- Body of a small air gripper; holds two jaws and the pistons that close them.
- Datum: its rear shoulder, which seats on a holder 21 mm thick with 14 mm bores in both walls. An M5 x 12 screw from the far side, with an 18 x 2 mm washer across the bore, pulls it tight.
- Other tools need an M10 x 1 shank, and two 4.3 mm through holes 16 mm apart, 4 mm ahead of the datum.
- Jaws: 8 mm thick, on 3.5 x 14 mm pins 32 mm ahead and 10.5 mm either side of the middle. Pin load 160 N. Open, their tails rest 10.3 mm from the middle.
- Two opposed pistons, 11.85 mm across, push the tails outward 14 mm ahead. Their O-rings travel to 9.1 mm from the middle.
- Air: up to 8 bar, through an M5 elbow on a broad face.
- Room: 50 x 32 x 16 mm ahead of the datum. 1200 a year.

Shank, pilot and air way share one axis, so the body starts on the lathe, from 7075-T6 bar. Flats 15 mm apart, slots and cross holes are then milled from four sides, and the part is anodised.

The pistons share one 12 mm cross bore. It leaves 1.5 mm of wall under each flat, which sees 0.8 × 6 / 1.5 = 3.2 MPa. The full diameter runs to 9.9 mm from the middle, past the O-rings' travel. A 30° cone then leads them in at assembly.

An 8.2 mm slot takes the jaws between 3.4 mm cheeks. The pin lies 2.9 mm deep in each cheek, so 160 N gives 160 / (2 × 3.5 × 2.9) = 7.9 MPa. The tail slots' floors, at 10.3 mm, stop the open jaws.

The shank is 19 mm long, 2 mm short of the holder's far face, so the screw can clamp. A 13.9 mm pilot centres it. A 3 mm air way runs from the M5 port to the bore. The shank's end is tapped M5 deep enough for a sealing plug with the clamp screw in front.

The part in build123d (millimetres):

```python
"""Gripper body."""

import math
from build123d import *

LEAD_IN = 0.3
BODY_L, BODY_W, BODY_T = 44, 30, 15  # a round bar with two flats
BODY_CHAMFER = 1
BODY_CORNER = 4
SHANK_D, SHANK_L = 10, 19
PILOT_D, PILOT_L = 13.9, 3  # in the holder's near wall
SHANK_NECK_D, SHANK_NECK_L = 8.5, 1.6
MOUNT_D, MOUNT_PITCH, MOUNT_X = 4.3, 16, 4
PORT_X = 5
PORT_THREAD = 5.5  # M5 air port in the face
PORT_DRILL = 8
END_THREAD = 15.5  # M5 air port in the shank; it takes the plug, and the mounting screw in front of that
END_DRILL = 17
AIR_WAY_D = 3
BORE_D, BORE_X = 12, 14
MOUTH_D = 12.6  # the seal passes the tail's slot without touching
MOUTH_CONE_D, MOUTH_CONE = 12.5, 30  # then this cone squeezes it
JAW_SLOT_W = 8.2
JAW_SLOT_FLOOR = 10.3  # from the middle; the open jaws stop on it
JAW_SLOT_END = 22.5
JAW_SLOT_R = 3.2
PIVOT_X, PIVOT_Y = 32, 10.5
PIN_D = 3.5
M5 = 5
M5_CORE = 4.2
ON_BASE = (Align.CENTER, Align.CENTER, Align.MIN)
UNDER = (Align.CENTER, Align.CENTER, Align.MAX)


def tan(degrees):
    return math.tan(math.radians(degrees))


def near(shapes, *points):
    """The vertex or edge that lies nearest to each point."""
    return [min(shapes, key=lambda s: (s.center() - Vector(p)).length) for p in points]


with BuildPart() as body:
    with BuildSketch() as outline:  # bar, pilot, and shank with an M10 x 1 thread
        neck, lead = PILOT_L + SHANK_NECK_L, (SHANK_D - SHANK_NECK_D) / 2
        Polygon((BODY_L, 0), (BODY_L, BODY_W / 2), (BODY_CHAMFER, BODY_W / 2), (0, BODY_W / 2 - BODY_CHAMFER), (0, PILOT_D / 2),
                (LEAD_IN - PILOT_L, PILOT_D / 2), (-PILOT_L, PILOT_D / 2 - LEAD_IN), (-PILOT_L, SHANK_NECK_D / 2), (-neck, SHANK_NECK_D / 2),
                (-neck, SHANK_D / 2), (lead - SHANK_L, SHANK_D / 2), (-SHANK_L, SHANK_NECK_D / 2), (-SHANK_L, 0), align=None)
        fillet(near(outline.vertices(), (BODY_L, BODY_W / 2)), BODY_CORNER)
    revolve(axis=Axis.X)
    Box(3 * BODY_L, 2 * BODY_W, BODY_T, mode=Mode.INTERSECT)
    with BuildSketch(Plane.XZ.offset(-JAW_SLOT_FLOOR)):  # slots for the jaws' tails
        with Locations((BORE_X, 0)):
            Rectangle(BODY_L, JAW_SLOT_W, align=(Align.MIN, Align.CENTER))
    tail_slot = extrude(amount=-BODY_W, mode=Mode.SUBTRACT)
    mirror(tail_slot, Plane.XZ, mode=Mode.SUBTRACT)
    with BuildSketch(Plane.XZ):  # fork for the jaws, and the cylinder bore
        with Locations((JAW_SLOT_END, 0)):
            RectangleRounded(BODY_L, JAW_SLOT_W, JAW_SLOT_R, align=(Align.MIN, Align.CENTER))
        with Locations((BORE_X, 0)):
            Circle(BORE_D / 2)
    extrude(amount=BODY_W, both=True, mode=Mode.SUBTRACT)
    with BuildSketch():  # the bore's mouths
        cone = (MOUTH_CONE_D - BORE_D) / 2 / tan(MOUTH_CONE)
        mouth = [(0, JAW_SLOT_FLOOR - cone), (BORE_D / 2, JAW_SLOT_FLOOR - cone), (MOUTH_CONE_D / 2, JAW_SLOT_FLOOR), (MOUTH_D / 2, JAW_SLOT_FLOOR),
                 (MOUTH_D / 2, BODY_W), (0, BODY_W)]
        with Locations((BORE_X, 0)):
            Polygon(*mouth, align=None)
        mirror(about=Plane.XZ)
    revolve(axis=Axis((BORE_X, 0, 0), (0, 1, 0)), mode=Mode.SUBTRACT)
    with Locations((MOUNT_X, 0)), GridLocations(0, MOUNT_PITCH, 1, 2):
        Hole(MOUNT_D / 2)
    with Locations((PIVOT_X, 0)), GridLocations(0, 2 * PIVOT_Y, 1, 2):
        Hole(PIN_D / 2)
    with Locations((PORT_X, 0, BODY_T / 2)):  # M5 air port
        Cylinder(M5 / 2, PORT_THREAD, align=UNDER, mode=Mode.SUBTRACT)
        Cylinder(M5_CORE / 2, PORT_DRILL, align=UNDER, mode=Mode.SUBTRACT)
    with Locations(Plane.YZ.offset(-SHANK_L)):  # M5 air port, and the air way on to the bore
        Cylinder(M5 / 2, END_THREAD, align=ON_BASE, mode=Mode.SUBTRACT)
        Cylinder(M5_CORE / 2, END_DRILL, align=ON_BASE, mode=Mode.SUBTRACT)
        Cylinder(AIR_WAY_D / 2, SHANK_L + BORE_X, align=ON_BASE, mode=Mode.SUBTRACT)

result = body.part
```
